On top of a robotic mower the owner turns one knob to set the cutting height; clockwise raises it. It has 15 detents, 24.5 degrees apart, and the setting should be readable from above. Turning takes about 0.6 N m, also with wet hands.

Heights are from the top of the lid under the knob. The steel shaft is a hexagon, 8 mm across flats, and ends 17 mm above the lid. It comes up through a bore of 14.3 mm, which narrows to 14.1 mm at 14 mm deep. In the bore's mouth, in a seat 17.3 mm wide and 2.4 mm deep, lies an O-ring, 14 mm inside and 2 mm thick, which should seal on the knob. The knob is pushed on from above and must hold without a screw.

A stop button begins 41 mm ahead of the axis, and nothing may stand more than 25 mm above the lid. Sun, rain and dust are normal. We make 20,000 mowers a year.

A knob with a stem solves grip, seal and drive together. I mould it in ASA, which stands sun.

The radius is 34 mm: 0.6 / 0.034 = 18 N at the rim, and 7 mm remain to the stop button. Fifteen shallow flutes help wet fingers. The shell is 2.4 mm thick, starts 1 mm above the lid and ends 21 mm above it.

The stem tapers from 14.4 mm to 13.9 mm, ends in a lead-in and reaches 12 mm into the lid, so the O-ring seals on a round surface. Inside it is a hexagon socket. Only its last 5 mm grip the shaft, with 0.06 mm of squeeze; below that it opens slightly, so the knob starts easily. Rounds relieve its corners, where a tight hexagon would crack the stem. Between these rounds each flat bears to 1.4 mm either side of its middle, so the peak pressure while turning is about 600 / (6 × 5 × 1.4² / 3) = 31 MPa.

The squeeze of 0.06 mm is there only on a bar of full size. Drawn hexagon bar to h11 may be 0.09 mm under 8 mm, and on such a shaft a knob with plain flats would be loose. A socket moulded 0.05 mm too wide would make it looser still: 0.09 + 0.05 - 0.06 = 0.08 mm of play. Even bar to h9, at most 0.036 mm under, would leave 0.036 + 0.05 - 0.06 = 0.026 mm. So each flat has a crush rib along the middle of its grip, 0.4 mm wide and 0.1 mm high, with a sloped lower end. The ribs leave 2 × 0.1 - 0.08 = 0.12 mm of squeeze on the thinnest bar, and a full-size bar flattens them. The first knobs must be tried on both bars: they may neither pull off nor crack.

In its seat the O-ring narrows to 17.3 - 2 × 2 = 13.3 mm. A stem with a sharp lower end of 13.8 mm would meet it 0.3 mm too wide on each side and could nick it. So this end has a lead-in 0.5 mm deep and 1.5 mm long: it starts at 12.8 mm, inside the ring.

Fifteen ticks are sunk into the face, one for each detent, and every second one is longer. Ticks alone wouldn't tell the setting, so the eight long ones have the figures 1 to 8, 4 mm high, sunk at their inner ends. They rise counterclockwise from the narrow gap where two long ticks are neighbours, so a higher figure means a higher cut. They are read against a mark on the lid, on the side away from the stop button, where a tick stands at every detent. I ask the lid's designer for it: a line 1.5 mm wide, sunk 0.5 mm, from 39 to 44 mm behind the axis. The figures' heads point to the axis, so the one at the mark is upright for an owner who stands behind the mower. The hexagon lets the knob go on in six positions: the fitter sets the shaft to the lowest cut and pushes the knob on with the 1 at the mark.

The model, in CadQuery:

```python
"""Height knob. One tick for each of the 15 cutting heights, every second one long and with a figure.

z = 249 is the top of the lid under the knob; the stop button lies toward -y, the lid's mark toward +y.
"""

import math
import cadquery as cq


def polar(radius, degrees, centre=(0, 0)):
    return centre[0] + radius * math.cos(math.radians(degrees)), centre[1] + radius * math.sin(math.radians(degrees))


MOUND_TOP = 249
CUT_TRAVEL, CUT_STEPS = 20, 15
CAM_LEAD = 42
CAM_SHAFT = 8
KNOB_TURN = 360 * CUT_TRAVEL / CAM_LEAD
KNOB_R, KNOB_Z = 34, (MOUND_TOP + 1, 270)
SHAFT_TOP = KNOB_Z[1] - 4
FIGURES = ("17", "02 25 35 36 68", "02 28 35 68", "03 35 28", "02 03 35 58 68", "02 06 35 58 68", "02 28", "02 06 28 35 68")  # the strokes of 1 to 8, between points in three rows: 012, 345, 678


def turned(profile):
    """A profile (radius, z), turned about the upright axis."""
    return cq.Workplane("XZ").polyline(profile).close().revolve(360, (0, 0, 0), (0, 1, 0))


def rib(a, b, z0, z1, thick=2, draft=0.012):
    """A rib from a to b, rooted at z0."""
    a, b = cq.Vector(*a), cq.Vector(*b)
    length, narrowing = (b - a).Length, 2 * draft * abs(z1 - z0)
    frame = cq.Plane(origin=((a.x + b.x) / 2, (a.y + b.y) / 2, z0), xDir=(b.x - a.x, b.y - a.y, 0), normal=(0, 0, 1))
    return (
        cq.Workplane(frame)
        .rect(length, thick)
        .workplane(offset=z1 - z0)
        .rect(length - narrowing, thick - narrowing)
        .loft(ruled=True)
        .val()
    )


def hexagon_socket(end, mouth):
    """Its flats grip the height shaft on its last 5, and open toward its mouth; its corners are relieved by rounds."""
    flats = CAM_SHAFT - 0.06
    wide = flats + 2 * 0.009 * (end - 5 - mouth)
    socket = (
        cq.Workplane("XY", origin=(0, 0, mouth))
        .polygon(6, 2 * wide / math.sqrt(3))
        .workplane(offset=end - 5 - mouth)
        .polygon(6, 2 * flats / math.sqrt(3))
        .workplane(offset=5)
        .polygon(6, 2 * flats / math.sqrt(3))
        .loft(ruled=True)
    )
    relief = cq.Solid.makeCone(0.8 + 0.009 * (end - mouth), 0.8, end - mouth)
    reliefs = (
        cq.Workplane("XY", origin=(0, 0, mouth))
        .polarArray((CAM_SHAFT - 1) / math.sqrt(3), 0, 360, 6)
        .eachpoint(lambda loc: relief.moved(loc), True)
    )
    return socket.union(reliefs)


def crush_ribs(end):
    """One along the middle of each flat's grip, 0.4 wide and 0.1 high; its lower end slopes, so the shaft rides onto it."""
    flat = CAM_SHAFT / 2 - 0.03
    crush = (
        cq.Workplane("XZ")
        .polyline([(flat - 0.1, end - 4), (flat + 0.4, end - 8), (flat + 0.4, end + 0.5), (flat - 0.1, end + 0.5)])
        .close()
        .extrude(0.2, both=True)
    )
    return [crush.rotate((0, 0, 0), (0, 0, 1), a) for a in range(30, 360, 60)]


def figure(strokes, angle):
    """The strokes of a figure, 4 high, at the inner end of a long tick; its head is toward the axis."""
    face, ribs = KNOB_Z[1], []
    for stroke in strokes.split():
        a, b = (cq.Vector(*polar(point % 3 - 1, angle + 90, polar(14.3 + 1.7 * (point // 3), angle))) for point in map(int, stroke))
        past = (b - a).normalized() * 0.2  # strokes overlap where they meet
        ribs.append(rib((a - past).toTuple(), (b + past).toTuple(), face, face - 1.1, 0.7, 0.1))
    return ribs


def knob_profile(inset=0):
    low, top = KNOB_Z
    return [
        (0, low - inset),
        (KNOB_R - inset, low - inset),
        (KNOB_R - 0.6 - inset, top - 3.5 - inset * 0.4),
        (KNOB_R - 3.5 - inset * 0.4, top - 0.6 - inset),
        (0, top - 0.6 - inset),
    ]


low, top = KNOB_Z

# the hollow, with its upper corners rounded
inner = knob_profile(2.4)
hollow = (
    cq.Sketch()
    .polygon([*inner, inner[0]])
    .vertices(cq.selectors.BoxSelector((29, top - 5, -1), (32, top, 1)))
    .fillet(2.4 * 0.8)
)
cavity = cq.Workplane("XZ").placeSketch(hollow).revolve(360, (0, 0, 0), (0, 1, 0))

tip = MOUND_TOP - 12
stem = turned([(0, top - 2), (7.2, top - 2), (6.93, tip + 1.5), (6.42, tip), (0, tip)])  # its lead-in spares the O-ring
boss = turned([(0, top - 1), (13, top - 1), (12.5, top), (0, top)])

knob = (
    turned(knob_profile())
    .cut(cavity)
    .union(stem)
    .union(boss)
    .edges(cq.selectors.BoxSelector((-8, -8, top - 3.1), (8, 8, top - 2.9), boundingbox=True))
    .fillet(1.2)
)

ticks = [(90 + KNOB_TURN * (2 * k / (CUT_STEPS - 1) - 1), 25 if k % 2 else 19) for k in range(CUT_STEPS)]
marks = [rib(polar(start, a), polar(29.5, a), top, top - 1.1, 1.4, 0.1) for a, start in ticks]
knob = knob.cut(cq.Workplane("XY").newObject(marks))
figures = [stroke for strokes, (a, _) in zip(FIGURES, ticks[::2]) for stroke in figure(strokes, a)]
knob = knob.cut(cq.Workplane("XY").newObject(figures))

# finger grips around the rim
grip = cq.Solid.makeCone(2.5, 2.5 + 0.02 * (top - low + 1), top - low + 1)
grips = (
    cq.Workplane("XY", origin=(0, 0, low - 1))
    .polarArray(KNOB_R + 1.6, 0, 360, 15)
    .eachpoint(lambda loc: grip.moved(loc), True)
)
knob = knob.cut(grips)

knob = knob.cut(hexagon_socket(SHAFT_TOP, MOUND_TOP - 13))
for crush in crush_ribs(SHAFT_TOP):
    knob = knob.union(crush)

result = knob
```
